Design the fixed axle of a driven wheel on a cleaning robot; we need 200 a year. Positions run along the axis from the wheel's middle, outward positive.

- Swing arm: a recess 30.04 across with its floor at -57 and its face at -54. Four M5 screws, 45° off the motor's flat on a 20 mm circle, reach 9 mm past the floor.
- Bearings: 30 × 42 × 7 from -39 to -32, and 17 × 35 × 10 from 32 to 42. Their inner rings slide on.
- A shaft seal for 30 mm runs at -46.5 to -42.5.
- Motor stator: bore 32, from -12.5 to 12.5, with a flat 14.54 from the axis. Peak torque 22 N m.
- A brake disc with a 24 mm bore turns round the axle from 22.5 to 31.5.
- An encoder with a 9.95 mm plug, 4 long, sits at 42.
- Two leads, 5 and 4 mm, run from the windings and the encoder to the arm's end, through a rubber insert for a 12 mm hole, 8 long.

In a knock the wheel takes 900 N at its middle. Floors are wet.

All the fits share one axis, so I turn the axle from C45 bar and plate it with chemical nickel. It is 99 mm long and steps down outward from a 36 mm collar: 31.97 for the stator, 22 inside the brake disc, 16.98 for the outer bearing. The collar stops the stator at -12.5, and a 33 mm shoulder stops the inner bearing at -32.

The shaft seal decides the finish: its lip needs a ground surface of about 450 HV (45 HRC). Zinc plate has under 100 HV and the C45 beneath it some 200, so the lip would wear a groove and let water into the motor. The 30 mm length is therefore ground to Ra 0.2 to 0.8 µm without spiral marks, and the axle then gets 0.02 mm of chemical nickel, about 500 HV, with the threads plugged. The drawn sizes hold after plating, so the outside diameters are machined 0.04 mm smaller and the bores 0.04 mm larger.

A 10 mm bore runs right through for the leads and widens to 12 for the rubber insert. A slot 18 × 7 mm, which runs into the collar, lets the motor's leads out to the windings. A flat at 14.5 mm takes the stator's torque.

The knock bends the axle at the arm's face with 900 N × 54 mm = 49 N m. With the bore and the four threads taken off, the 30 mm section sees about 21 MPa. The M5 threads are 11 deep. They leave 1.5 mm of metal to the insert's pocket and 2.5 mm outside, so their circle has little room to move.

The part in build123d (millimetres):

```python
"""Axle."""

from math import cos, hypot, radians, sin, tan
from build123d import *

def ring_of(count, circle, start=0):
    """Evenly spaced spots on a circle of that diameter."""
    return [(circle / 2 * cos(radians(start + 360 * k / count)), circle / 2 * sin(radians(start + 360 * k / count))) for k in range(count)]


PITCH = {2.5: 0.45, 3: 0.5, 4: 0.7, 5: 0.8, 6: 1, 8: 1.25, 20: 1.5}
SNUG = 0.03
BEARING_FIT = 0.01
LEAD_IN = 0.5
SWING_X = 54
AXLE_RECESS = 3
HUB_BEARING_Z, AXLE_D, AXLE_BORE, AXLE_CIRCLE = 32, 30, 10, 20
OUTER_BEARING = (17, 35, 10)
HUB_STATOR_BORE = 32
HUB_STACK = 25
AXLE_FLAT = 14.5
AXLE_SLOT = (-31, -13)
AXLE_SLOT_W = 7
AXLE_THREAD = 11
LEAD_SEAL_D = 12
LEAD_SEAL_L = 8


def level(z, up=1):
    return Plane((0, 0, z), (1, 0, 0), (0, 0, up))


def broken(profile):
    """The corners of an outline; a third number chamfers that corner."""
    corners = []
    for before, here, after in zip(profile[-1:] + profile, profile, profile[1:] + profile[:1]):
        if len(here) == 2:
            corners.append(here)
            continue
        for other in before, after:
            part = here[2] / hypot(other[0] - here[0], other[1] - here[1])
            corners.append((here[0] + (other[0] - here[0]) * part, here[1] + (other[1] - here[1]) * part))
    return corners


def turned_solid(profile, on=Plane.XY):
    section = Face(Wire.make_polygon([(r, 0, z) for r, z in broken(profile)]))
    return Solid.revolve(section, 360, Axis.Z).moved(on.location)


def turned(profile, on=Plane.XY, mode=Mode.ADD):
    """Revolves a half section of (radius, height) corners about the plane's normal."""
    with BuildSketch(Plane(on.origin, on.x_dir, -on.y_dir)) as section:
        Polygon(*broken(profile), align=None)
    revolve(section.sketch, Axis(on.origin, on.z_dir), mode=mode)


def sink(on, spots, profile):
    add([turned_solid(profile, on.shift_origin(on.from_local_coords(spot))) for spot in spots], mode=Mode.SUBTRACT)


def tapped(on, spots, screw, depth):
    """Blind threads, drilled two pitches deeper."""
    r, core, end = screw / 2, (screw - PITCH[screw]) / 2, depth + 2 * PITCH[screw]
    sink(on, spots, [(0, -end - drill_tip(2 * core, 140)), (core, -end), (core, -depth), (r, -depth), (r, 0.1), (0, 0.1)])


def drill_tip(d, angle):
    return d / 2 / tan(radians(angle / 2))


def rounded_outline(corners):
    """A face through (x, y) corners; a third number rounds that corner."""
    face = Face(Wire.make_polygon([c[:2] for c in corners]))
    for c in corners:
        if len(c) == 3:
            face = face.fillet_2d(c[2], [face.vertices().sort_by_distance(c[:2])[0]])
    return face


def plate(on, corners, thickness, mode=Mode.ADD):
    extrude(rounded_outline(corners).moved(on.location), thickness, on.z_dir, mode=mode)


def window(x0, x1, y0, y1, r=0):
    return [(x, y, r) if r else (x, y) for x, y in ((x0, y0), (x1, y0), (x1, y1), (x0, y1))]


AXLE_SPOTS = ring_of(4, AXLE_CIRCLE, 45)
AXLE_END = -SWING_X - AXLE_RECESS
AXLE_SIDE = Plane((0, 0, sum(AXLE_SLOT) / 2), (0, 0, 1), (1, 0, 0))
AXLE_TIP = HUB_BEARING_Z + OUTER_BEARING[2]


def axle_section():
    """Sizes after plating with 0.02 of chemical nickel. The 30 mm length is ground first, for the shaft seal."""
    inner, outer, seat, z = (AXLE_D - 2 * BEARING_FIT) / 2, (OUTER_BEARING[0] - 2 * BEARING_FIT) / 2, (HUB_STATOR_BORE - SNUG) / 2, HUB_BEARING_Z
    mouth = [(AXLE_BORE / 2, AXLE_END + LEAD_SEAL_L), (LEAD_SEAL_D / 2, AXLE_END + LEAD_SEAL_L), (LEAD_SEAL_D / 2, AXLE_END, LEAD_IN)]
    return [*mouth, (inner, AXLE_END, LEAD_IN), (inner, -z), (16.5, -z), (16.5, -16), (18, -16), (18, -HUB_STACK / 2), (seat, -HUB_STACK / 2),
            (seat, HUB_STACK / 2, 1), (11, HUB_STACK / 2), (11, z), (outer, z), (outer, AXLE_TIP, LEAD_IN), (AXLE_BORE / 2, AXLE_TIP)]


with BuildPart() as axle:
    turned(axle_section())
    tapped(level(AXLE_END, -1), AXLE_SPOTS, 5, AXLE_THREAD)
    plate(level(-HUB_STACK / 2), window(AXLE_FLAT, HUB_STATOR_BORE, -12, 12), HUB_STACK, Mode.SUBTRACT)  # takes the stator's torque
    with BuildSketch(AXLE_SIDE):  # the motor's leads leave the bore here
        SlotOverall(AXLE_SLOT[1] - AXLE_SLOT[0], AXLE_SLOT_W)
    extrude(amount=20, mode=Mode.SUBTRACT)

result = axle.part
```
